- Closes the cable box at the back of a robot's foot and carries its sockets.
- Datum: centre of the box's opening, 254 × 116 mm. The flat metal face round it is 320 × 194 mm.
- Six M6 threads in the face, at x −140, 0 and 140, y ±79. A foam gasket lies in a step reaching 11 mm beyond the opening.
- Two heavy connectors: body 110 × 34 mm passing through, foot 140 × 43 mm, four M4 screws on 130 × 32 mm.
- Two bulkhead air fittings, M14 thread with lock nuts, hexagon 20 mm.
- One M6 earth stud pointing inward.
- Plugs are pushed in and levered off by hand.
- IP54; 400 plates a year.

All the sockets must fit behind one opening, so their layout comes first. The connectors lie one above the other at x −45, y ±36, with 29 mm between their feet for fingers and levers. The air fittings and earth stud stand in a column at x 85.

The plate is 4 mm S235, laser-cut, tumbled and powder coated. That thickness gives the M4 screws more than five turns of thread in the plate itself, so the connectors need no nuts inside the box. It also keeps the plate flat between screws while the gasket pushes back.

At 300 × 182 mm it covers the gasket's step and all six screws, and stays inside the flat face of the box. The cut-outs are 112 × 35 mm, 1 to 2 mm larger than the connector bodies. The earth stud is clinched in, which closes its hole.

The part in build123d (millimetres):

```python
"""Connector plate."""

import math
from collections import namedtuple
from build123d import *

UP = (0, 0, 1)
CLEAR = {3: 3.4, 4: 4.5, 5: 5.5, 6: 6.6, 8: 9, 10: 11, 12: 13.5, 16: 17.5}
FOAM = 6


def polar(r, angle, centre=(0, 0)):
    return centre[0] + r * math.cos(math.radians(angle)), centre[1] + r * math.sin(math.radians(angle))


def circle(r, count, start=0, centre=(0, 0)):
    return [polar(r, start + 360 * k / count, centre) for k in range(count)]


def corners(w, h, centre=(0, 0)):
    return [(centre[0] + i * w / 2, centre[1] + j * h / 2) for i, j in ((1, 1), (-1, 1), (-1, -1), (1, -1))]


BOX_MOUTH = (254, 116)
BOX_SEAL = 10
BOX_MIDDLE = 107
CELL_MOUTH, CELL_SEAL, CELL_MIDDLE = (200, 70), 8, 102
BOTTOM_R = 304
BOTTOM_SCREWS = circle(296, 12, 15)
HOLDER_SPAN = 36
WEEP_D = 12
PLATE_SCREWS = [(y, BOX_MIDDLE + z) for y in (-140, 0, 140) for z in (-79, 79)]
CELL_SCREWS = corners(232, 76, (0, CELL_MIDDLE))
DOME_TOP = 408
AIR_THREAD = 14
CONDUIT_WAY = 37
CONDUIT_Z = 428
CONDUIT_Y = -309
CONDUIT_R = 106
CONDUIT_CENTRE = (-10, CONDUIT_Y + CONDUIT_R)
BLOCK_SCREWS, BLOCK_PLATE_SCREWS = ([(x, CONDUIT_Z + s * z) for s in (-1, 1)] for x, z in ((66, 28), (177, 20)))
HARNESS_FEET = [(x, -112) for x in (-34, -6)]
BRACKET_SPAN = 44
ARM_WINDOW = (540, 50)
ARM_COVER_SCREWS = corners(140, 84, ARM_WINDOW)
GLAND_SCREW = (24, -36)
LEVER_PAD = (-331, 34)
LEVER_SCREWS = [(LEVER_PAD[0] + x, LEVER_PAD[1]) for x in (15, -15)]
SERVICE_Y = 45
SERVICE_Z = 2
SERVICE_SCREWS = [(SERVICE_Y + y, SERVICE_Z - 27) for y in (16, 38)]


def rounded(*points):
    """A closed outline through corners (u, v) or (u, v, radius)."""
    ends = []
    for k, p in enumerate(points):
        here, before, after = Vector(*p[:2]), Vector(*points[k - 1][:2]), Vector(*points[(k + 1) % len(points)][:2])
        a, b = (before - here).normalized(), (after - here).normalized()
        half, r = math.acos(max(-1, min(1, a.dot(b)))) / 2, p[2] if len(p) > 2 else 0
        run = r / math.tan(half)
        ends.append((here + a * run, here + (a + b).normalized() * (r / math.sin(half) - r), here + b * run) if r else (here,))
    edges = []
    for end, following in zip(ends, ends[1:] + ends[:1]):
        if len(end) == 3:
            edges.append(Edge.make_three_point_arc(*end))
        edges.append(Edge.make_line(end[-1], following[0]))
    return Wire(edges)


def outline(*points):
    face = Face(rounded(*points))
    return face if face.normal_at().Z > 0 else Face(rounded(*points[::-1]))


def round_face(r, centre=(0, 0)):
    return Pos(*centre) * Face(Wire.make_circle(r))


def oblong(length, width, centre=(0, 0), angle=0, r=None):
    return Pos(*centre) * Rot(0, 0, angle) * outline(*[(*p, r or width / 2 - 0.5) for p in corners(length, width)])


def turned(*profile):
    """A profile of (radius, z) corners revolved about z."""
    with BuildPart() as part:
        revolve(Plane.XZ * outline(*profile), Axis.Z)
    return part.part.solid()


def ring(bore, d, z0, z1):
    return turned((bore / 2, z0), (d / 2, z0), (d / 2, z1), (bore / 2, z1))


def round_mouth(size, margin=0, middle=0):
    """The opening of a box, or a line that runs round it at a margin."""
    return oblong(size[0] + 2 * margin, size[1] + 2 * margin, (0, middle), r=12 + margin)


MARK_SIZE = (32, 11)
MARK_SCREWS = (-10, 10)
BLOCK_X = (-16, 88)
BLOCK_HIGH = 72
BLOCK_PLATE_END = 190
SHEET, PANEL, K_FACTOR = 3, 4, 0.38
BENDS = {t: math.pi / 2 * (t + K_FACTOR * t) for t in (SHEET, PANEL)}  # a right-angled bend takes this much of the flat; its inner radius is one thickness
BEND = BENDS[SHEET]
Flat = namedtuple("Flat", "edge thick cut folds taps clinch", defaults=((), (), ()))


def flat_face(flat):
    with BuildSketch() as sketch:
        add(flat.edge)
        for hole in flat.cut:
            add(round_face(hole[1] / 2, hole[0]) if isinstance(hole, tuple) else hole, mode=Mode.SUBTRACT)
    return sketch.sketch.face()


def fold_move(flat, k=0):
    """A fold's axis, the plane at which it begins, and where it takes what lies beyond it."""
    a, b, angle, thick = Vector(*flat.folds[k][0]), Vector(*flat.folds[k][1]), flat.folds[k][2], flat.thick
    line = (b - a).normalized()
    left = Vector(0, 0, 1).cross(line)
    start = a - left * (BENDS[thick] / 2)
    axis = Axis(start + Vector(0, 0, 2 * thick if angle > 0 else -thick), line if angle > 0 else -line)
    return axis, Plane(start, z_dir=left), Pos(axis.position) * Location((0, 0, 0), tuple(axis.direction), 90) * Pos(-axis.position - left * BENDS[thick])


def notched(x0, x1, half, count):
    """Both edges of a tongue for cable ties, from x0 out to x1 and back."""
    marks = [x0 + (x1 - x0) * (k + 0.7) / count for k in range(count)]
    way = math.copysign(2, x1 - x0)
    edge = [p for x in marks for p in ((x - way, half), (x - way, half - 3.5), (x + way, half - 3.5), (x + way, half))] + [(x1, half, 2)]
    return edge + [(p[0], -p[1], *p[2:]) for p in edge[::-1]]


CLAMP_SPAN = 58
CLAMP_AT = (54, -16)
CLAMP_TURN = -16
LEVER_FOLD, LEVER_CLAMP, LEVER_TURN = 88, 38, 25
GLAND_FOLD, GLAND_TILT, GLAND_WALL, GLAND_THREAD = 50, -20, -19, 40
GLAND_HOLE, GLAND_MOUTH = BEND / 2 + 38, 30  # the leads slide into the fitting's hole from its open side
CONNECTOR_AT, CONNECTOR_SCREWS, AIR_AT, EARTH_AT = [(-45, z) for z in (-36, 36)], corners(130, 32), [(85, 34), (85, 0)], (85, -36)
BOARD_POSTS = corners(150, 44)
SHELF_FITTINGS = [(-34, 26, 20), (-34, 66, AIR_THREAD), (-34, 98, AIR_THREAD)]  # x, distance from the bend, thread
CONDUIT_ENTRY = 25  # the angle at which the conduit's bend begins
CONDUIT_BEND = polar(CONDUIT_R, CONDUIT_ENTRY, CONDUIT_CENTRE)
FLOOR_CLAMP = polar(70, CONDUIT_ENTRY + 90, CONDUIT_BEND)
FLOOR_STUDS, LEAF_Y, LEAF_X, LEAF_TOP, LEAF_CLIPS = circle(CLAMP_SPAN / 2, 2, CONDUIT_ENTRY, FLOOR_CLAMP), 34, (64, 180), 460, [(x, 428) for x in (97, 127)]
HOLDER_BEND, HOLDER_CLIP = 16, (110, -16)
HOLDER_LEAF = HOLDER_BEND + BENDS[PANEL]


def gland_point(u, v):
    """A point of the gland bracket's flat: u along its slanted fold, v beyond the fold's middle."""
    return polar(v, GLAND_TILT + 90, polar(u, GLAND_TILT, (0, GLAND_FOLD)))


LOW_FOLD, SERVICE_FOLD = (2 * t - BENDS[t] / 2 for t in (SHEET, PANEL))
SHELF_HOLES = [((x, BENDS[PANEL] - 2 * PANEL + s), d + 0.5) for x, s, d in SHELF_FITTINGS]
LEAF_FOLD = LEAF_Y - PANEL + BENDS[PANEL] / 2


def leaf_point(x, z, *radius):
    """A point of the harness bracket's upright leaf, in the flat."""
    return x, LEAF_FOLD + BENDS[PANEL] / 2 + z - DOME_TOP - 2 * PANEL, *radius


FLATS = {
    "arm bracket": Flat(outline((-16, 34, 8), (-20, 12, 3), *notched(-20, -78, 12, 3), (-20, -12, 3), (-16, -34, 8), (14, -34, 20), (32, -52, 8), (84, -62, 5), (110, 12, 5), (22, 34, 20)), SHEET,
                        [*[((0, s * BRACKET_SPAN / 2), CLEAR[8]) for s in (1, -1)], *[(p, CLEAR[5]) for p in circle(CLAMP_SPAN / 2, 2, CLAMP_TURN + 90, CLAMP_AT)]]),
    "lever bracket": Flat(outline((-33, 16, 5), (33, 16, 5), (33, LEVER_FOLD + BEND + 76, 5), (-33, LEVER_FOLD + BEND + 76, 5),
                                  *[(x, LEVER_FOLD + BEND + LEVER_CLAMP + y, *r) for x, y, *r in ((-33, 10, 3), *notched(-33, -64, 10, 1), (-33, -10, 3))]), SHEET,
                          [*[((x - LEVER_PAD[0], z), CLEAR[8]) for x, z in LEVER_SCREWS], *[(p, CLEAR[5]) for p in circle(CLAMP_SPAN / 2, 2, 90 - LEVER_TURN, (0, LEVER_FOLD + BEND + LEVER_CLAMP))]],
                          [((-33, LEVER_FOLD + BEND / 2), (33, LEVER_FOLD + BEND / 2), -90)]),
    "gland bracket": Flat(outline((-42, -22, 4), (42, -22, 4), (42, 10, 4), (*gland_point(30, -10), 4), (*gland_point(30, 70), 8), (*gland_point(-30, 70), 8), (*gland_point(-30, -10), 4), (-42, 10, 4)), SHEET,
                          [(gland_point(0, GLAND_HOLE), GLAND_THREAD + 0.5), outline(*[gland_point(*p) for p in corners(GLAND_MOUTH, 40, (0, GLAND_HOLE + 20))]),
                           *[((s * GLAND_SCREW[0], 4 * SHEET - BEND + GLAND_SCREW[1] - GLAND_WALL), CLEAR[6]) for s in (-1, 1)]],
                          [(gland_point(-30, 0), gland_point(30, 0), -90), ((42, LOW_FOLD), (-42, LOW_FOLD), 90)]),
    "harness bracket": Flat(outline((86, -20, 40), (70, -56, 40), (20, -90, 40), (-46, -98, 6), (-46, -126, 6), (40, -132, 20), (114, -100, 12), (114, -14, 8), (156, 0, 8), leaf_point(156, 424, 2), leaf_point(LEAF_X[1], 424, 4),
                                    leaf_point(LEAF_X[1], LEAF_TOP, 8), leaf_point(LEAF_X[0], LEAF_TOP, 8), leaf_point(LEAF_X[0], 430, 4), leaf_point(86, 430, 2)), PANEL,
                            [*[(p, CLEAR[6]) for p in HARNESS_FEET], *[(leaf_point(*p), CLEAR[6]) for p in LEAF_CLIPS]], [((86, LEAF_FOLD), (156, LEAF_FOLD), 90)], clinch=[(p, 5) for p in FLOOR_STUDS]),
    "harness holder": Flat(outline((-8, -28, 4), (HOLDER_LEAF + HOLDER_CLIP[0] + 12, -28, 6), (HOLDER_LEAF + HOLDER_CLIP[0] + 12, 4, 6), (HOLDER_LEAF + 24, 28, 10), (-8, 28, 4)), PANEL,
                           [*[((0, s * HOLDER_SPAN / 2), CLEAR[6]) for s in (-1, 1)], ((HOLDER_LEAF + HOLDER_CLIP[0], HOLDER_CLIP[1]), CLEAR[6])],
                           [((HOLDER_BEND + BENDS[PANEL] / 2, 28), (HOLDER_BEND + BENDS[PANEL] / 2, -28), -90)]),
    "conduit plate": Flat(oblong(BLOCK_PLATE_END - BLOCK_X[0] - 10, BLOCK_HIGH - 2, ((BLOCK_PLATE_END + BLOCK_X[0] + 10) / 2, CONDUIT_Z), r=6), SHEET,
                          [oblong(70, CONDUIT_WAY + 2, (BLOCK_X[1] - 37, CONDUIT_Z), r=12), *[(p, CLEAR[5]) for p in BLOCK_SCREWS], *[(p, CLEAR[8]) for p in BLOCK_PLATE_SCREWS]]),
    "zero plate": Flat(outline(*[(*p, 1) for p in corners(*MARK_SIZE)[1:]], (MARK_SIZE[0] / 2, MARK_SIZE[1] / 2, 1), (1.5, MARK_SIZE[1] / 2), (0, MARK_SIZE[1] / 2 - 2, 0.3), (-1.5, MARK_SIZE[1] / 2)), SHEET,
                       [((y, 0), CLEAR[3]) for y in MARK_SCREWS]),
    "service bracket": Flat(outline((-62, 118, 5), (-62, -50), *[(-51 - v[1], v[0], *v[2:]) for v in notched(-50, -148, 11, 3)], (-40, -48, 3), (50, -48, 4), (50, -13, 4), (-11, -13, 2), (-11, 118, 5)), PANEL,
                            [*SHELF_HOLES, *[((BENDS[PANEL] - 3 * PANEL + y - SERVICE_Y, z - SERVICE_Z), CLEAR[6]) for y, z in SERVICE_SCREWS]],
                            [((-62, -SERVICE_FOLD), (-11, -SERVICE_FOLD), -90), ((-SERVICE_FOLD, -13), (-SERVICE_FOLD, -48), -90)]),
    "connector plate": Flat(oblong(300, 182, r=10), PANEL, [*[((y, z - BOX_MIDDLE), CLEAR[6]) for y, z in PLATE_SCREWS], *[oblong(112, 35, c, r=3) for c in CONNECTOR_AT], *[(c, AIR_THREAD + 0.5) for c in AIR_AT]],
                            taps=[((c[0] + x, c[1] + y), 4) for c in CONNECTOR_AT for x, y in CONNECTOR_SCREWS], clinch=[(EARTH_AT, 6)]),
    "connector gasket": Flat(round_mouth(BOX_MOUTH, BOX_SEAL), FOAM, [round_mouth(BOX_MOUTH)]),
    "battery cover": Flat(oblong(252, 96, r=8), SHEET, [((x, z - CELL_MIDDLE), CLEAR[6]) for x, z in CELL_SCREWS], clinch=[(p, 4.2) for p in BOARD_POSTS]),
    "battery gasket": Flat(round_mouth(CELL_MOUTH, CELL_SEAL), FOAM, [round_mouth(CELL_MOUTH)]),
    "bottom cover": Flat(round_face(BOTTOM_R), SHEET, [*[(p, CLEAR[6]) for p in BOTTOM_SCREWS], ((0, 0), WEEP_D)]),
    "arm cover": Flat(oblong(160, 104, r=14), SHEET, [((x - ARM_WINDOW[0], z - ARM_WINDOW[1]), CLEAR[6]) for x, z in ARM_COVER_SCREWS]),
}
flat = FLATS["connector plate"]

with BuildPart() as part:
    extrude(flat_face(flat), flat.thick, UP)
    for centre, d in (*flat.taps, *flat.clinch):
        add(Pos(*centre) * ring(0, d, -1, flat.thick + 1), mode=Mode.SUBTRACT)
    for k in range(len(flat.folds)):
        axis, start, move = fold_move(flat, k)
        leaf = part.part.split(start.offset(BENDS[flat.thick]), Keep.TOP)
        split(bisect_by=start, keep=Keep.BOTTOM)
        revolve([f for f in part.faces().filter_by(GeomType.PLANE) if abs(start.to_local_coords(f.center()).Z) < 1e-4], axis, 90)
        add(move * leaf)

result = part.part
```
